This housing joins an actuator's rod to the universal joint above it and lets the rod twist ±45° under thrusts of up to 23.2 kN, push or pull. Depths count from the joint's flange face. The joint has a 150 mm flange, a pilot 79.8 mm across and 3 mm high, and M10 screws on a 62 mm radius at 0°, ±38°, 180° and 180 ± 38°, reaching 19 mm in. Two thrust bearings of 62 mm outside diameter fill the depth from 25 to 55 mm, clamped from above by a ring threaded M70 × 1.5, 14 mm long. The rod's 40 mm shaft enters from below, and its wider collar begins at 67 mm. The bearings are greased from outside. Yearly: 72.

Pull lands on a floor under the bearings, push on the clamping ring's thread. A 10 mm floor sheared at the 62 mm seat takes 23,200 / (π × 62 × 10) = 12 MPa, so aluminium 6061 is ample and keeps moving weight down. The drum is then 65 mm high, 2 mm clear of the rod's collar.

It is turned from bar. Pilot recess, thread and bearing seat are cut in one chucking, so the joint and the rod share one axis. The outside is 165 mm, which leaves 15.5 mm of metal beyond the M10 holes. Those are tapped 22 mm deep, 3 mm deeper than the screws reach.

A relief between thread and seat gives the threading tool its run-out. The shaft passes the floor through a 42 mm hole. An M8 × 1 nipple hole enters at 90°, in the wide gap between the screws, and reaches the line where the two bearings meet. Black anodising protects the outside.

The part in OpenSCAD (millimetres):

```openscad
// Twist drum. z runs up the actuator from the centre of its lower joint; the upper joint's flange face, from which depths count, is the drum's top at z = 1367.

$fn = 96;

CLOSED = 1455;
LEAD_IN = 0.8;
YOKE_H = 88;
PILOT_D = 80;
PILOT_DEPTH = 3.5;
YOKE_BOLT_R = 62;
YOKE_BOLT_ANGLES = [-38, 0, 38, 142, 180, 218];
THRUST_D = 62;
THRUST_W = 15;
RETAINER_D = 70;
RETAINER_L = 14;
CELL_L = 2 * THRUST_W + RETAINER_L;
SCREW_D = 40;
RELIEF = 4;
DRUM_Z = 1302;
DRUM_D = 165;
DRUM_FLOOR = 10;
DRUM_L = CLOSED - YOKE_H - DRUM_Z;
TWIST_Z = DRUM_Z + DRUM_FLOOR;
NIPPLE_D = 8;                                   // M8 x 1
DRUM_NIPPLE_Z = TWIST_Z + THRUST_W;
PITCH = 1.5;                                    // M10
TAP_DEPTH = 22;

// The point at a distance from a corner, toward another.
function toward(here, other, distance) = here + distance * (other - here) / norm(other - here);

function corner(step) = [step[0] / 2, step[1]];

// Half of a turned piece, from [diameter, z] corners; a third number is that corner's chamfer.
function half_section(steps) = let (n = len(steps)) [
    for (k = [0 : n - 1])
        let (step = steps[k], here = corner(step))
        each len(step) > 2
            ? [for (j = [k + n - 1, k + 1]) toward(here, corner(steps[j % n]), step[2])]
            : [here]
];

module turned(steps) {
    rotate_extrude() polygon(half_section(steps));
}

// A place on the +Y side, at 90°, its z pointing outward.
module radial(r, z) {
    translate([0, r, z]) rotate([-90, 0, 0]) children();
}

// A blind tapped hole under its place.
module tapped(d, pitch, depth) {
    core = d - pitch;
    deep = depth + 2 * pitch;
    turned([[0, 1], [d, 1], [d, -depth], [core, -depth], [core, -deep], [0, -deep - 0.3 * core]]);
}

// A thread of that depth under its place, and its core hole on through the wall.
module port(d, pitch, depth, length) {
    turned([[0, 1], [d, 1], [d, -depth], [d - pitch, -depth], [d - pitch, -length], [0, -length]]);
}

module grease_way(wall) {
    port(NIPPLE_D, 1, 8, wall + 1);
}

// Bore corners for a thrust bearing pair and its retainer, from the open side to the shoulder at z.
function bearing_cell(z) = let (seat = 2 * THRUST_W - 2) [
    [RETAINER_D, z + CELL_L],
    [RETAINER_D, z + seat + RELIEF],
    [RETAINER_D + 1, z + seat + RELIEF],
    [RETAINER_D + 1, z + seat],
    [THRUST_D, z + seat, LEAD_IN],
    [THRUST_D, z],
    [THRUST_D - 10, z],
    [THRUST_D - 10, z - 2],
    [SCREW_D + 2, z - 2]
];

top = DRUM_Z + DRUM_L;

difference() {
    turned([
        [SCREW_D + 2, DRUM_Z, LEAD_IN],
        [DRUM_D, DRUM_Z, 3],
        [DRUM_D, top, 3],
        [PILOT_D, top, LEAD_IN],
        [PILOT_D, top - PILOT_DEPTH],
        [RETAINER_D + 2, top - PILOT_DEPTH],
        [RETAINER_D + 2, TWIST_Z + CELL_L],
        each bearing_cell(TWIST_Z)
    ], $fn = 192);

    for (a = YOKE_BOLT_ANGLES)
        rotate([0, 0, a]) translate([YOKE_BOLT_R, 0, top]) tapped(10, PITCH, TAP_DEPTH);

    radial(DRUM_D / 2, DRUM_NIPPLE_Z) grease_way((DRUM_D - THRUST_D) / 2);
}
```
